The pull line of a body-powered hand, a 1 mm braid, must end at a steel hanger on the harness and hold 200 N there, yet be easy to shorten with hand tools. The hanger's two ears are crossed by an M4 screw, the datum, which stands 5 mm out of the far ear's outer face and needs something to screw into; the line should pull about 4 mm to one side of that screw, toward the hanger's plate, and leaves at 41 degrees to the hanger's length, outward from the far ear. It is slippery cord, which creeps through a knot if its tail is free, and is cut if a screw bears on the loaded part. Sweat and damp reach it; 50 a year.

One block can be the M4 screw's nut and the line's anchor. Hexagon bar of 303 stainless, 9 mm across flats and sawn to 13.2 mm, gives a flat to lie against the ear and others to drill squarely into.

The loaded line passes freely through a 1.2 mm hole, 4 mm below the M4 screw, and a knot behind it takes the pull. The hole's mouths are countersunk to 2.3 mm, so no sharp edge meets the cord; 200 N on that ring is 200 / 3.0 = 67 MPa, little for steel.

The tail comes back through a second hole, 2.5 mm above the screw's axis, where it lies on the screw. An M3 thread from the top end takes a clamp screw that pinches only this tail, so the loaded part stays uncut. To shorten the line, slacken that screw and tie the knot again.

The M4 screw ends only 0.5 mm past the block's middle, and its end chamfer takes nearly all of that. With the clamp screw in the middle, about half the tail's width would have no firm seat and the tail could creep. So the M3 thread and the tail's hole lie 1.5 mm nearer the ear than the middle. The 3 mm clamp screw then bears from 1.5 to 4.5 mm out from the ear, where the M4 screw still has its full diameter and backs the tail's whole width. The mouths of the tail's hole still fit on their flats: they reach 1.3 + 1.15 = 2.45 mm from the flat's middle, of 2.6 mm.

The part in build123d (millimetres):

```python
"""Line clamp. The nut of the hanger's screw, which runs along Y. The pull line passes freely through the lower hole, and a knot behind it takes the pull.
A second screw pinches only the knot's tail, in the upper hole, so that it can't slip."""

import math
from build123d import *

M3 = 3
M4 = 4
FAR = 15  # carries a cut past the block's faces
LINE_D = 1  # the pull line, of braided polyethylene, which is the thumb's tendon too
CLAMP_AF, CLAMP_LOW, CLAMP_HIGH, CLAMP_HOLE_D, CLAMP_MOUTH_D, CLAMP_HOLE_ANGLE = 9, 6.2, 7, 1.2, 2.3, 30
CLAMP_LINE_Z, CLAMP_TAIL_Z = -4, M4 / 2 + LINE_D / 2  # the line passes nearly in the hanger's plane; its tail comes back over the screw
CLAMP_TAIL_Y = -1.5  # toward the ear, which lies at -Y: the hanger's screw has its full diameter only to the block's middle
UP = (Align.CENTER, Align.CENTER, Align.MIN)


def polar(radius, degrees):
    return radius * math.cos(math.radians(degrees)), radius * math.sin(math.radians(degrees))


def facing(origin, z_dir):
    return Plane(origin, z_dir=z_dir).location


# aside: from the middle of the flat, along it
CLAMP_MOUTHS = [Pos(*polar(aside, CLAMP_HOLE_ANGLE + 90), 0) * facing((*polar(side * CLAMP_AF / 2, CLAMP_HOLE_ANGLE), z), polar(side, CLAMP_HOLE_ANGLE))
                for aside, z in ((0, CLAMP_LINE_Z), (CLAMP_TAIL_Y * math.cos(math.radians(CLAMP_HOLE_ANGLE)), CLAMP_TAIL_Z)) for side in (-1, 1)]

with BuildPart() as clamp:
    with BuildSketch(Plane.XY.offset(-CLAMP_LOW)):
        RegularPolygon(CLAMP_AF / 2, 6, major_radius=False)
    extrude(amount=CLAMP_LOW + CLAMP_HIGH)
    Cylinder(M4 / 2, FAR, rotation=(90, 0, 0), mode=Mode.SUBTRACT)
    with Locations((0, CLAMP_TAIL_Y, 0)):
        Cylinder(M3 / 2, FAR, align=UP, mode=Mode.SUBTRACT)
    with Locations(*CLAMP_MOUTHS):
        CounterSinkHole(CLAMP_HOLE_D / 2, CLAMP_MOUTH_D / 2, CLAMP_AF / 2, 90)

result = clamp.part
```
